- This part joins two moulded panels, one above the other, into a single lift-up door 445 mm wide. Only the upper panel is hinged; the user pulls on the lower one.
- Datum: left edge of the door (x), bench (z), front plane of the door's bowed face (depth). The grip stands out 12 mm in front of that plane.
- Upper panel: screw seats at depth 30 mm; z 305 at x 40, 140, 305, 405; z 337 at x 62, 140, 305, 383. The inner face of its wall is at depth 19.7 mm at z 337.
- Lower panel: seats at depth 18 mm; z 255 at the first four x; z 200 at x 40 and 405.
- Screws are 2.9 mm thread-forming, 9.5 mm long.
- Hinge arms stand at x 35 and 410, above z 313, and need 19 mm each side.
- Pull: 50 N at z 197.
- 400 a year.

The two panels offer seats 12 mm apart in depth. A flat sheet at 18 mm would run into the upper panel's wall at z 337, so the sheet is folded into a step at z 270, with one leaf on each set of seats.

It is 2 mm 5052 aluminium, which folds well and needs no paint inside the door. The bending is worst at the z 305 screws: 50 N × 108 mm = 5,400 N mm. Across 405 mm less four holes the section modulus is 261 mm³, which gives 21 MPa, far below yield.

The sheet spans x 20 to 425, so one piece ties the panels over nearly their full width. Both upper corners are cut away, 34 × 32 mm, to let the hinge arms reach the upper panel directly. Fourteen 3.4 mm holes take the screws with some play. Laser cutting and two bends need no special tool.

The model, in build123d:

```python
"""Upper door liner. Ties the two panels of the compartment's upper door together"""

import math
from itertools import product as combinations
from build123d import *

LEFT = (-1, 0, 0)
RIGHT = (1, 0, 0)
BACK = (0, 1, 0)
UP = (0, 0, 1)
ADD = Mode.ADD
CUT = Mode.SUBTRACT
SHEET, PLATE = 1.5, 2  # the two sheet gauges; the inside bend radius is one thickness
M3_CLEAR = 3.4


def seat(x, y, z, way=UP, turn=0):
    """A place whose z axis points the given way."""
    return Plane((x, y, z), BACK if way[0] else RIGHT, way).location * Rot(0, 0, turn)


def seats(xs, ys, zs, way=UP):
    """A pattern of seats; each coordinate is one value or several."""
    return [seat(*point, way) for point in combinations(*(v if isinstance(v, (tuple, list)) else [v] for v in (xs, ys, zs)))]


def on(places, patterns):
    """A pattern repeated on one or several places."""
    return [a * b for a in (places if isinstance(places, (tuple, list)) else [places]) for b in patterns]


def path(points, closed=False):
    """The edges of a line through points; a point may be ((u, v), radius) to round that corner."""
    corners = [(Vector(*p[0]), p[1]) if isinstance(p[0], tuple) else (Vector(*p), 0) for p in points]
    spans = []
    for k, (here, radius) in enumerate(corners):
        if not radius:
            spans.append([here])
            continue
        back, ahead = ((corners[i % len(corners)][0] - here).normalized() for i in (k - 1, k + 1))
        half = math.radians(back.get_angle(ahead)) / 2
        middle = here + (back + ahead).normalized() * (radius / math.sin(half) - radius)
        spans.append([here + back * radius / math.tan(half), middle, here + ahead * radius / math.tan(half)])
    edges = []
    for k, span in enumerate(spans):
        if len(span) == 3:
            edges.append(Edge.make_three_point_arc(*span))
        if (closed or k + 1 < len(spans)) and (span[-1] - (goal := spans[(k + 1) % len(spans)][0])).length > 1e-6:
            edges.append(Edge.make_line(span[-1], goal))
    return Wire(edges)


def outline(points):
    return Face(path(points, closed=True))


def rectangle(u0, u1, v0, v1, radius=0):
    return [(corner, radius) for corner in ((u0, v0), (u1, v0), (u1, v1), (u0, v1))]


def across(axis, at):
    """The sketch plane across an axis: (y, z) across x, (x, z) across y, (x, y) across z."""
    return {"x": Plane.YZ.offset(at), "y": Plane.XZ.offset(-at), "z": Plane.XY.offset(at)}[axis]


def prism(axis, shape, start, end, mode=ADD):
    """An outline or face extruded along an axis."""
    face = across(axis, start) * (shape if isinstance(shape, Face) else outline(shape))
    extrude(face, end - start, dir={"x": RIGHT, "y": BACK, "z": UP}[axis], mode=mode)


def rod(places, d, z0, z1, mode=ADD):
    """A cylinder on each seat, from z0 to z1 along the seat's axis."""
    with Locations(*on(places, [Pos(0, 0, (z0 + z1) / 2)])):
        Cylinder(d / 2, abs(z1 - z0), mode=mode)


def drill(places, d, depth=PLATE, start=0):
    """A hole into each seat, beginning start below it."""
    rod(places, d, -start, -start - depth, CUT)


def fold(axis, line, start, end, t=SHEET):
    """Sheet folded along a line of square corners and extruded along an axis; the metal lies left of the line."""
    points = [Vector(*p) for p in line]
    lefts = [Vector(0, 0, 1).cross((b - a).normalized()) for a, b in zip(points, points[1:])]
    near, far = [line[0]], [tuple(points[0] + lefts[0] * t)[:2]]
    for corner, before, after in zip(points[1:], lefts, lefts[1:]):
        outside = before.cross(after).Z > 0
        near.append((tuple(corner)[:2], 2 * t if outside else t))
        far.append((tuple(corner + (before + after) * t)[:2], t if outside else 2 * t))
    prism(axis, near + [line[-1], tuple(points[-1] + lefts[-1] * t)[:2]] + far[::-1], start, end)


OVEN_W = 445
CASE_H = 402
HINGE_IN = 6
HINGE_Y = 64
OVEN_PIVOT = (HINGE_Y, CASE_H - HINGE_IN)
OVEN_HINGES = [Plane((x, *OVEN_PIVOT), UP, LEFT).location for x in (35, OVEN_W - 35)]
LINER_Y, LINER_STEP_Y, LINER_X = 18, 30, (40, 140, OVEN_W - 140, OVEN_W - 40)
TOP_PANEL_SCREWS = seats(LINER_X, LINER_STEP_Y + PLATE, 305, BACK) + seats((62, *LINER_X[1:3], OVEN_W - 62), LINER_STEP_Y + PLATE, 337, BACK)
MIDDLE_PANEL_SCREWS = seats(LINER_X, LINER_Y + PLATE, 255, BACK) + seats(LINER_X[::3], LINER_Y + PLATE, 200, BACK)

with BuildPart() as liner:
    fold("x", [(LINER_STEP_Y, 345), (LINER_STEP_Y, 270), (LINER_Y, 270), (LINER_Y, 192)], 20, OVEN_W - 20, PLATE)
    for hinge in OVEN_HINGES:
        prism("y", rectangle(hinge.position.X - 19, hinge.position.X + 19, 313, 360, 3), LINER_STEP_Y, LINER_STEP_Y + PLATE, CUT)
    drill(TOP_PANEL_SCREWS + MIDDLE_PANEL_SCREWS, M3_CLEAR)

result = liner.part
```
